- Task: a stand that carries the top pin of an upright lifting actuator over an opening in a floor robot's floor plate; 300 stands a year.
- Datum: the floor plate's top face, straight below the pin; x to the rear, y across.
- Pin height 176. Two welded lugs hold it, 41 across their outer faces in y and 36 long in x. Their feet are 22 above the pin and hang from the stand.
- The actuator's body fills x -22 to 60, y ±22, and passes down through the floor.
- Floor opening: x -26 to 64, y ±35.
- Neighbours: battery at x -57, water tank at x 126, a crossbar at height 221.
- Load: 2000 N down at most, 550 N up.
- Painted steel frame, damp air.

The actuator's body is not centred on its pin: its middle lies 19 mm to the rear. I centre the stand on the body instead, with 102 mm between the legs, which leaves 10 mm on each side.

A one-piece U with legs 198 mm high and only 102 apart would close round the brake's punch. Each half is therefore an L with a single bend, and the two meet in a weld across the top.

The sheet is 5 mm S235, 64 mm wide, enough for both lugs. The 2000 N act 34.5 mm from one leg's middle on a 107 mm span: 47 N m on 267 mm³ gives 175 MPa, below 235 even without the lugs' stiffness. The inside bend radius is 7.5 mm. The top ends at 203 mm, 18 under the crossbar.

CAD program (build123d, mm):

```python
"""Tower. One of two like halves, which are welded together and carry the lifting actuator over the floor opening.

Drawn as the front half. Its origin lies on the floor plate's top face, midway between the legs: 19 mm to the rear of the pin.
"""

from build123d import *

TUBE = (30, 2, 4)
FLOOR_Z = (425, 429)
LUG_H = 22  # from a lug's foot to its hole
DECK_TOP = 163
DECK_LIFT = 80
SLOT = 20
DECK_CLOSED, DECK_PIN_Z = 290, DECK_TOP + TUBE[0] + LUG_H + SLOT  # the actuator's stroke is DECK_LIFT + SLOT
TOWER_HALF = 51
TOWER_Z = DECK_PIN_Z + DECK_CLOSED + DECK_LIFT + LUG_H


def outline(points, r=0):
    """A polygon with rounded corners."""
    with BuildSketch() as shape:
        with BuildLine():
            Polyline(*points, close=True)
        make_face()
        if r:
            fillet(shape.vertices(), r)
    return shape.sketch


def prism(shape, z0, z1, mode=Mode.ADD, plane=Plane.XY):
    extrude(plane.offset(z0) * shape, z1 - z0, dir=plane.z_dir, mode=mode)


def bent(points, t):
    """The section of a sheet t thick that follows points on its left; inside radius 1.5 t."""
    line = [Vector(*p) for p in points]
    ways = [(b - a).normalized() for a, b in zip(line, line[1:])]
    pairs = list(zip([ways[0], *ways], [*ways, ways[-1]]))
    far = [p + Vector(-(a + b).Y, (a + b).X) * (t / (1 + a.dot(b))) for p, (a, b) in zip(line, pairs)]
    with BuildSketch() as section:
        add(outline(line + far[::-1]))
        for near, other, (a, b) in list(zip(line, far, pairs))[1:-1]:
            outer, inner = (near, other) if a.cross(b).Z > 0 else (other, near)
            for corner, r in ((inner, 1.5 * t), (outer, 2.5 * t)):
                fillet(section.vertices().sort_by_distance(corner)[0], r)
    return section.sketch


SIDE_VIEW = Plane(origin=(0, 0, 0), x_dir=(1, 0, 0), z_dir=(0, -1, 0))  # x and z as drawn, depth toward -y

with BuildPart() as tower:
    prism(bent([(-TOWER_HALF, 0), (-TOWER_HALF, TOWER_Z - FLOOR_Z[1]), (0, TOWER_Z - FLOOR_Z[1])], 5), -32, 32, plane=SIDE_VIEW)

result = tower.part
```
